The toothed rim of a worm gear motor's output turns at 5.8 rpm and must deliver 365 Nm either way, eight hours a day.

- Worm: hardened and ground steel, single start, right hand, module 4, lead angle 7.5 degrees. It is 38.6 mm over the thread and 21 mm at the root, and crosses at 90 degrees on 75 mm centres.
- Ratio: 30:1.
- Hub: an iron disc, 92 mm across and 14 mm thick, central under the worm. Its edge has twelve round notches, 4.5 mm deep. Beside the disc the hub is 61 mm across.
- Tooth load: 6 kN, which is 365 Nm at 60.5 mm radius.
- Lubrication: synthetic gear oil, never changed.
- Assembly: rim and hub go into the case through a 134 mm bore.
- Quantity: 4,000 a year.

Thirty teeth slide under 6 kN against hardened steel, which calls for bronze. I use CuSn12, poured round the hub inside a ring of iron chills, which give the teeth a fine grain.

The bronze runs into the disc's notches, which carry the torque, and lies 6 mm thick over each face, so it can't move sideways. Under the tooth gaps 8.9 mm remains, about as much as the teeth are deep.

Thirty teeth of module 4 and this worm would need 75.8 mm centres. A profile shift of -0.21 brings them to 75.

The tips are throated and the gaps wrap round the worm, for contact along a line. The rim is 26 mm wide. At its edges the worm reaches only 4.3 mm into the teeth, against 8 mm in the middle, so more width would add little. A 0.02 mm crown keeps the contact off the tooth ends.

The gaps can be milled on five axes in about three hours. At 4,000 a year that is 12,000 hours, so volume needs a worm-shaped hob.

CAD program (build123d, mm):

```python
"""Worm wheel."""

from collections import namedtuple
from math import acos, atan2, cos, degrees, hypot, pi, radians, sin, tan
from build123d import *

ON = (Align.CENTER, Align.CENTER, Align.MIN)
Teeth = namedtuple("Teeth", "module count helix shift backlash z0 z1 addendum", defaults=[1])


def polar(radius, angle):
    return radius * cos(radians(angle)), radius * sin(radians(angle))


CENTRES = 75
RIM_BORE, RIM_D, DISC_R, DISC_HALF, DISC_BOSS, DISC_NOTCHES, NOTCH_R = 76, 130, 46, 7, 16, 12, 5.5  # the rim is cast round the hub's notched disc
WHEEL = Teeth(4, 30, 7.5, -0.21, 0.25, -13, 13)
WORM_D, LEAD = WHEEL.module / sin(radians(WHEEL.helix)), pi * WHEEL.module / cos(radians(WHEEL.helix))
WORM_TIP = 38.6
RISE = LEAD / 2 / pi
WORM_BASE = RISE / tan(acos(cos(radians(WHEEL.helix)) * cos(radians(20))))  # base radius of the involute (ZI) flanks, which are ground after hardening


def outline(points):
    """A face through the points; a third number rounds that corner."""
    with BuildSketch() as flat:
        with BuildLine():
            Polyline([p[:2] for p in points], close=True)
        make_face()
        for x, y, radius in (p for p in points if len(p) == 3):
            fillet(flat.vertices().sort_by_distance((x, y, 0))[0], radius)
    return flat.sketch


def revolved(points, on=Plane.XY):
    """The solid of a section (r, z), turned about the plane's normal."""
    with BuildPart() as solid:
        with BuildSketch(Plane(on.origin, on.x_dir, -on.y_dir)):
            add(outline(points))
        revolve(axis=Axis(on.origin, on.z_dir))
    return solid.part


def within(profile, on=Plane.XY):
    """All between a profile and its axis: a shaft, or the room of a bore."""
    return revolved([(0, profile[0][1]), *profile, (0, profile[-1][1])], on)


def ring(inner, outer, z, high, on=Plane.XY):
    return revolved([(inner / 2, z), (outer / 2, z), (outer / 2, z + high), (inner / 2, z + high)], on)


def pitch_r(t):
    return t.module * t.count / 2 / cos(radians(t.helix))


def tip_d(t):
    return round(2 * (pitch_r(t) + t.module * (t.addendum + t.shift)), 1)


def worm_gap(r):
    """Half the width of the worm's groove at a radius, and the slope of its flank there."""
    here, pitch = acos(WORM_BASE / r), acos(2 * WORM_BASE / WORM_D)
    return LEAD / 4 + RISE * (tan(here) - here - tan(pitch) + pitch), RISE * tan(here) / r


def hub_disc():
    """One half of the disc, as cast; the bronze runs into its notches and round both its faces."""
    with BuildPart() as disc:
        add(within([(DISC_R, 0), (DISC_R - 0.3, DISC_HALF, 1.5), (30.5, DISC_HALF, 3), (30.3, DISC_BOSS)]))
        with PolarLocations(DISC_R + 1, DISC_NOTCHES, 180 / DISC_NOTCHES):
            Cone(NOTCH_R, NOTCH_R + 0.3, DISC_HALF, align=ON, mode=Mode.SUBTRACT)
    return disc.part


THROAT_R, CROWN = CENTRES - tip_d(WHEEL) / 2, 0.02  # the crown keeps the contact off the teeth's ends


def wheel_flank(z, side):
    """In the plane z, the curve that one flank of the worm touches as it rolls through the wheel"""
    r = pitch_r(WHEEL)
    near, far = CENTRES - RIM_D / 2 - 0.2, ((WORM_TIP / 2 + 0.2 * WHEEL.module) ** 2 - z ** 2) ** 0.5
    for k, share in [*((k, 1) for k in range(7)), (6, 0.7), (6, 0.2)]:  # the last two: the root, which the worm's tip sweeps
        below = near + (far - near) * k / 6
        q, y = hypot(below, z), CENTRES - below
        gap, slope = worm_gap(q)
        on_worm = side * (LEAD / 2 - gap + WHEEL.backlash / 2 + CROWN * (z / WHEEL.z1) ** 2) - RISE * atan2(z, below)
        contact = share * (r - y) / (side * slope * below / q - RISE * z / q ** 2)
        yield polar(hypot(contact, y), degrees(atan2(y, contact) + (contact - on_worm) / r))


with BuildPart() as gap:
    for z in ((WHEEL.z1 + 0.5) * k / 6 for k in range(-6, 7)):
        with BuildSketch(Plane.XY.offset(z)):
            with BuildLine():
                left, right = Spline(*wheel_flank(z, -1)), Spline(*wheel_flank(z, 1))
                Line(left @ 0, right @ 0)
                Line(left @ 1, right @ 1)
            make_face()
    loft()
with BuildPart() as rim:
    add(ring(RIM_BORE, RIM_D, WHEEL.z0, WHEEL.z1 - WHEEL.z0))
    Torus(CENTRES, THROAT_R, mode=Mode.SUBTRACT)
    with PolarLocations(0, WHEEL.count):
        add(gap.part, mode=Mode.SUBTRACT)
    add([hub_disc(), hub_disc().mirror(Plane.XY)], mode=Mode.SUBTRACT)

result = rim.part
```
